A thin solar panel overhangs the lid that carries it, and its long edges need a soft rest near the frame.

- Two aluminium end plates stand upright under the panel, each 10 mm thick. The top edge is flat over 9 mm; a 1 mm chamfer on the plate's outer side takes the rest.
- The panel's underside is 16 mm above that edge.
- Along the plate, measured from the raft's middle, the lid ends at 226 mm and the plate's flat top at 242.5 mm, where its corner begins. The rest goes between them, at both ends of both plates: 2,000 a year.
- It steadies the edge of a 1.3 kg laminate against shaking and a resting hand. It must not scratch or point-load the panel.
- Full sun, rain, mud and years outdoors.
- It must stay in place when the lid and panel are lifted off.

The rest has to yield, and to live in sun and water. EPDM does both.

The block is 14 mm long, 16 mm high and 10 mm thick. Height and thickness follow from the gap and the plate. The length leaves 2 mm to the lid when the pad is centred 235 mm out, and keeps it just on the plate's flat top.

It is cut on a steel-rule die from 10 mm sheet and stood on edge. The die then sets the 16 mm that matters, and the sheet's thickness tolerance falls across the plate, where it does no harm. The corners have a 2 mm radius.

It is glued to the plate's top edge only, so the panel lifts away freely. The glue holds on the 9 mm flat; the pad's outer 1 mm stands over the chamfer.

The part in FreeCAD (millimetres):

```python
"""Panel pad, drawn as it lies in the sheet: x runs along the plate, y is up once it stands, z runs through the plate's thickness.

The origin is in the middle of one 14 x 16 face.
"""

import FreeCAD as App
import Part
from FreeCAD import Vector

PLATE_T = 10
PLATE_TOP = 11
TUB_TOP = 21
GASKET_T = 5.5
GASKET_SQUEEZE = 2
LID_T = 1.5
LID_TOP = TUB_TOP + GASKET_T - GASKET_SQUEEZE + LID_T
TAPE_T = 1
PANEL_Z = LID_TOP + TAPE_T
PANEL_PAD = (14, PANEL_Z - PLATE_TOP, PLATE_T)
PAD_R = 2

pad = Part.makeBox(*PANEL_PAD, Vector(-PANEL_PAD[0] / 2, -PANEL_PAD[1] / 2, 0))
corners = [e for e in pad.Edges if e.BoundBox.ZLength > PANEL_PAD[2] / 2]
pad = pad.makeFillet(PAD_R, corners)

result = pad
Part.show(result)
```
